Behind a 5 mm circuit board, this part backs up a probe head and lets it be levelled from the tester side.

Datum: head axis; angles from x.
- It lies in a frame pocket 114.5 mm across and 10 mm deep, with a 70 mm hole in its floor. The board lies across the top, flush with the frame.
- Through the floor, on a 50 mm radius, six M4 screws pull it from 30° in steps of 60°. Three M4 screws push it at 0°, 120° and 240°.
- Through the board come six M3 screws on a 40 mm radius, from 0°.
- It carries locating pins: 3 mm at (6, ±39), 2 mm at (19, 16) and (19, −13). The board sets its position through them.
- Capacitors behind the board fill a circle of 35 mm.

The head adds about 25 N. Tip level matters to micrometres. 100 a year, 15 to 85 °C.

Levelling works only if this piece stays flat while screws push and pull on it. I make it a solid ring as thick as the pocket allows.

- **Form:** 114 across, 10 thick, bore 38. It is turned from 303, which cuts and taps cleanly, then ground to thickness so that the board lies flat over it and the frame.
- **Play:** 0.25 all round in the pocket. The pins place it on the board, so the pocket must not.
- **Bore:** clears the capacitors and still leaves 3.0 of metal beside the nearest 2 mm pin.
- **Threads:** six M4 and six M3, all through. The three push screws bear on plain metal between the M4 threads, on the same radius, so pull and push act close together.
- **Pin holes:** 2.98 and 1.98, reamed 0.02 under size so that the pins stay when the board is lifted off.

The part in CadQuery (millimetres):

```python
"""Centre stiffener."""

from math import cos, radians, sin
import cadquery as cq


def ring_of(radius, count, start=0):
    angles = [radians(start + 360 * k / count) for k in range(count)]
    return [(radius * cos(a), radius * sin(a)) for a in angles]


TIGHT = 0.02
STIFFENER_D = 114
STIFFENER_T = 10
STIFFENER_BORE = 38
STIFFENER_SCREWS = ring_of(50, 6, 30)  # from the tester side, once the board has placed the stiffener
RING_SCREWS = ring_of(40, 6)
BOARD_DOWELS = [(6, 39), (6, -39)]
BOARD_DOWEL = (3, 16)
STACK_DOWELS, STACK_DOWEL = [(19, 16), (19, -13)], (2, 16)  # the 2 mm pins place and key parts of the probe head

stiffener = (
    cq.Workplane("XY")
    .circle(STIFFENER_D / 2)
    .circle(STIFFENER_BORE / 2)
    .extrude(STIFFENER_T)
)
for places, d in (
    (STIFFENER_SCREWS, 4),
    (RING_SCREWS, 3),
    (BOARD_DOWELS, BOARD_DOWEL[0] - TIGHT),
    (STACK_DOWELS, STACK_DOWEL[0] - TIGHT),
):
    stiffener = stiffener.faces(">Z").workplane(origin=(0, 0, 0)).pushPoints(places).hole(d)

result = stiffener
```
